- Passes the turning of a watch's stem to the crown wheel during hand winding, and lets the stem slip when turned backwards.
- Positions are along the stem's axis, outward from the movement's centre.
- It turns freely on the stem, which is 0.86 mm thick here, in a slot from 8.38 to 9.42 mm that is 4.5 mm long across the stem.
- The crown wheel lies at right angles: 38 teeth of module 0.17, its axis at 5.74 mm, tips reaching 9.17 mm, and its lower face 1.57 mm above the stem's axis.
- From the centre's side a sliding pinion presses on it with six saw teeth, 2.1 mm across outside and 1.0 inside, 0.2 mm high, about the plane at 8.35 mm.
- Torque: up to 4.2 N·mm.
- Yearly need: 10,000.

This piece needs two sets of teeth, one round its edge and one on its face. Cutting them would take two set-ups on fine cutters, so I mould it in 420 stainless steel, ream the bore and harden it.

The edge has 20 leaves of module 0.17, 3.74 mm over the tips. They rise 1.87 mm above the axis and so overlap the crown wheel by 0.30 mm. The crown wheel's tips reach out to 9.17 mm, so leaves that begin at 8.93 mm and run to the outer face engage them over 0.24 mm when the pinion stands midway in its slot. The sliding pinion pushes it outward by up to 0.07 mm, which leaves about 0.17 mm in mesh during winding. The rest is a plain disc of 2.8 mm. At the pitch radius of 1.7 mm, 4.2 N·mm makes 2.5 N.

Six saw teeth stand on the inner face and nest in the sliding pinion's. Their steep sides drive, and their slopes let it ride over.

The disc is 0.9 mm wide, which leaves about 0.07 mm on each side in the slot. The 0.90 mm bore runs on the stem with 0.04 mm of play.

The part in CadQuery (millimetres):

```python
"""Winding pinion."""

from math import cos, degrees, radians, sin
import cadquery as cq


def polar(r, angle):
    return r * cos(radians(angle)), r * sin(radians(angle))


RATCHET_M = 0.17
WINDING_N = 20
SLOT_X = 8.9
SAW_X = 8.35
CLUTCH_R = 1.1
SAW_N = 6
SAW_H = 0.2
WINDING_W = 0.9
WINDING_BORE = 0.9


def teeth(module, count, width=1.35):
    """Watch gearing, with radial flanks and ogival tips; a tooth points along +X."""
    r, half = module * count / 2, degrees(width / count)
    tip = r + module
    root, land, edges = r - 1.5 * module, module * 0.22, []
    for a in (360 * k / count for k in range(count)):
        tips = [polar(tip, a + s * degrees(land / tip)) for s in (-1, 1)]
        for s, corner in zip((-1, 1), tips):
            pitch = polar(r, a + s * half)
            edges += [
                cq.Edge.makeLine(cq.Vector(*polar(root, a + s * half)), cq.Vector(*pitch)),
                cq.Edge.makeTangentArc(
                    cq.Vector(*pitch), cq.Vector(*polar(1, a + s * half)), cq.Vector(*corner)
                ),
            ]
        edges += [
            cq.Edge.makeLine(cq.Vector(*tips[0]), cq.Vector(*tips[1])),
            cq.Edge.makeLine(
                cq.Vector(*polar(root, a + half)), cq.Vector(*polar(root, a + 360 / count - half))
            ),
        ]
    return cq.Wire.assembleEdges(edges)


def leaves(module, count, low, high, width=1.35):
    outline = cq.Workplane("XY").newObject([teeth(module, count, width)]).toPending()
    return outline.extrude(high - low).translate((0, 0, low))


def saw_teeth():
    """Face teeth that look down."""
    half = 180 / SAW_N
    y = 2 * CLUTCH_R * sin(radians(half))
    ramp = (
        cq.Workplane("YZ")
        .polyline([(-y, SAW_H), (y, -SAW_H), (y, -3 * SAW_H), (-y, -3 * SAW_H)])
        .close()
        .extrude(2 * CLUTCH_R, both=True)
    )
    gap = (
        cq.Workplane("XY", origin=(0, 0, -2 * SAW_H))
        .polyline([(0, 0), polar(1.5 * CLUTCH_R, -half), polar(1.5 * CLUTCH_R, half)])
        .close()
        .extrude(3 * SAW_H)
        .intersect(ramp)
    )
    ring = (
        cq.Workplane("XY", origin=(0, 0, -SAW_H))
        .circle(CLUTCH_R - 0.05)
        .circle(0.5)
        .extrude(2 * SAW_H)
    )
    for k in range(SAW_N):
        ring = ring.cut(gap.rotate((0, 0, 0), (0, 0, 1), 360 * k / SAW_N))
    return ring


pinion = (
    cq.Workplane("XY", origin=(0, 0, SLOT_X - WINDING_W / 2))
    .circle(2.8 / 2)
    .extrude(WINDING_W)
    .union(leaves(RATCHET_M, WINDING_N, SLOT_X + 0.03, SLOT_X + WINDING_W / 2))
    .union(saw_teeth().translate((0, 0, SAW_X)))
    .cut(cq.Workplane("XY").circle(WINDING_BORE / 2).extrude(10))
)

result = pinion
```
